Each end of a motor's stator stack needs a piece that keeps the coils off the iron and in shape while they are wound. Heights are from the stack's end face.

- Stack: bore 54 mm, twelve teeth 7.4 mm wide between radii 28.3 and 42.5 mm, slot mouths 3 mm. Three holes of 2.5 mm at radius 44 mm, 120° apart, one in line with a tooth.
- Wire: 0.85 mm, wound by needle under tension on each tooth. The coil builds up by 2.7 mm at the bore and 6.1 mm at the outside.
- At one end a flat guard rests on this piece 12 mm above the stack. It has three tabs 7.2 mm wide, centred on slots at radius 44 mm.
- Room: 92 mm across at the tighter end.
- 160 °C at worst, with mains-fed windings.
- 12,000 a year, one shape for both ends.

At 160 °C PBT would be past its rating, so the piece is moulded in PPS with 40% glass, which also resists flame without an additive.

A 1.5 mm ring copies the stack's face. On every tooth stands a saddle, 4.5 mm high, with edges rounded to 1.5 mm so that the wire bends without a sharp corner. The saddles are hollow from below, which keeps their walls near 1.5 mm and avoids sinks.

Fences hold the coil at both ends of the saddle. The inner one is 9.5 mm high against a coil top of 7.2 mm. The outer one is 12 mm high against 10.6 mm, and the guard rests on it. The outer fences are 15 mm wide, and the gaps between them take the guard's tabs.

Three 2.3 mm pegs place the piece until the winding holds it. It parts at the stack face, with all fences drafted one way.

The model, in CadQuery:

```python
"""End insulator."""

from math import cos, radians, sin, tan
import cadquery as cq

teeth = 12
tooth_w, tooth_tip, tooth_root, slot_gap, slot_corner, slot_apex = 7.4, 28.3, 42.5, 3, 0.8, 3
peg_r = 44
peg_d = 2.3
peg_l = 3
insulator_od, insulator_id, insulator_t, saddle_h, saddle_r = 91, 54.2, 1.5, 4.5, 1.5
inner_fence, outer_fence = (1.1, 10, 9.5), (1.5, 15, 12)  # thick, wide, high


def slope(length, angle):
    return length * tan(radians(angle))


def polar(r, angle):
    return r * cos(radians(angle)), r * sin(radians(angle))


def around(body):
    """One copy of the body at each tooth."""
    return cq.Workplane("XY").polarArray(0, 0, 360, teeth).eachpoint(lambda loc: body.val().moved(loc))


slot_angle = 180 / teeth


def slot_wall(lip):
    """The slot that follows the tooth on +X, from under one tooth tip round to the other."""
    side = tooth_w / 2
    half = [(tooth_tip, side + lip), (tooth_tip, side, slot_corner), (tooth_root, side, slot_corner)]
    c, s = polar(1, 2 * slot_angle)
    return [
        *half,
        (tooth_root, slope(tooth_root, slot_angle), slot_apex),
        *[(p[0] * c + p[1] * s, p[0] * s - p[1] * c, *p[2:]) for p in half[::-1]],
    ]


slot_lip = slope(tooth_tip, slot_angle) - slot_gap / 2 / cos(radians(slot_angle)) - tooth_w / 2
wall = slot_wall(slot_lip)
mouth_x, mouth_y = polar(4, slot_angle)
slot_mouth = [(x - mouth_x, y - mouth_y) for x, y in (wall[-1], wall[0])]
slot_corners = [*wall, *slot_mouth]

# a third number rounds that corner
slot = cq.Workplane("XY").polyline([c[:2] for c in slot_corners]).close().extrude(insulator_t)
for x, y, *r in slot_corners:
    if r:
        slot = slot.edges(cq.selectors.NearestToPointSelector((x, y, insulator_t / 2))).fillet(r[0])

toothed_ring = (
    cq.Workplane("XY")
    .circle(insulator_od / 2)
    .circle(insulator_id / 2)
    .extrude(insulator_t)
    .cut(around(slot))
)

saddle_core = (
    cq.Workplane("XY", origin=((tooth_tip + tooth_root) / 2, 0, 0))
    .placeSketch(
        cq.Sketch()
        .rect(tooth_root - tooth_tip - 1, tooth_w - 2 * insulator_t)
        .vertices()
        .fillet(1)
    )
    .extrude(saddle_h - insulator_t, taper=2)
)

tooth = (
    cq.Workplane("XY", origin=(tooth_tip - 0.5, 0, 0))
    .box(tooth_root - tooth_tip + 1, tooth_w - 0.1, saddle_h, centered=(False, True, False))
    .edges("|X and >Z")
    .fillet(saddle_r)
)
for (thick, wide, high), r in (
    (inner_fence, tooth_tip - inner_fence[0] / 2),
    (outer_fence, tooth_root + outer_fence[0] / 2),
):
    fence = (
        cq.Workplane("XY", origin=(r, 0, insulator_t))
        .rect(thick, wide)
        .extrude(high - insulator_t, taper=0.7)
    )
    tooth = tooth.union(fence)

# the pegs point down, toward the stack
pegs = (
    cq.Workplane(cq.Plane((0, 0, 0), (1, 0, 0), (0, 0, -1)))
    .polarArray(peg_r, 0, 360, 3)
    .circle(peg_d / 2)
    .extrude(peg_l, taper=3)
)

insulator = toothed_ring.union(around(tooth)).cut(around(saddle_core)).union(pegs)

result = insulator
```
